Flat cover panels on a surgical robot's two carts are too soft alone. On the arm cart a 250 N push must not move them more than 8 mm. This stiffener goes on their inner face.

- The panels are 4 mm flame-retardant ABS, painted outside. No fastener may show.
- On the arm cart each of two panels takes five, level, 110 mm apart. Steel bars behind the panel leave 430 mm between them.
- The panel's edges rest on a frame after 1.5 mm of movement. The frame's uprights leave 450 mm between them.
- On one side of the arm cart the backup supply stands 33 mm behind the panel, level with the lowest stiffener.
- On the workstation two more run along the foot of the cabinet. Frame legs stand 36 mm behind that panel.
- Heat and disinfectant must not loosen them.
- That makes 12 in a system and 720 a year.

The stiffener has to join the panel without marking its face. Made of the same ABS V0, it can be solvent-bonded, and the two expand alike.

It is a flat strip set on edge, 30 mm deep and 10 mm thick. The depth gives the stiffness and leaves 6 mm to the workstation's legs and 3 mm to the arm cart's backup supply. The thickness gives a 10 mm wide bond line and lets the strip stand up by itself while the solvent sets. At 420 mm long it fits between the bars with 5 mm at each end.

One rib with its 110 mm of panel has a second moment of about 75,000 mm⁴. At 250 N in the middle of the 450 mm between the uprights it bends 2.8 mm, and the bare panel past its ends adds 0.2 mm. With the 1.5 mm before the edges touch the frame, that is about 4.5 mm. Midway between two ribs each bends half as much, 1.5 mm, but the panel itself gives up to 3.7 mm more: under 7 mm in all, within the 8 mm.

The lowest rib has bars touching the panel at both its ends, so it moves only about 3 mm. It may just touch the backup supply's case, which does no harm.

The two free corners are cut off by 15 mm. All 720 are cut from 10 mm sheet on a router, which leaves the long edge flat for the bond. They must not be laser cut: ABS this thick melts and chars, and gives off hydrogen cyanide.

CAD program (OpenSCAD, mm):

```openscad
// Panel rib. Solvent-bonded on edge to the inside of a side panel.

$fn = 96;

rib = [420, 30, 10];
corner = 15;

module outline(long, deep, chamfer) {
    polygon([
        [-long / 2, 0],
        [long / 2, 0],
        [long / 2, deep - chamfer],
        [long / 2 - chamfer, deep],
        [-long / 2 + chamfer, deep],
        [-long / 2, deep - chamfer]
    ]);
}

linear_extrude(height = rib[2], center = true)
    outline(rib[0], rib[1], corner);
```
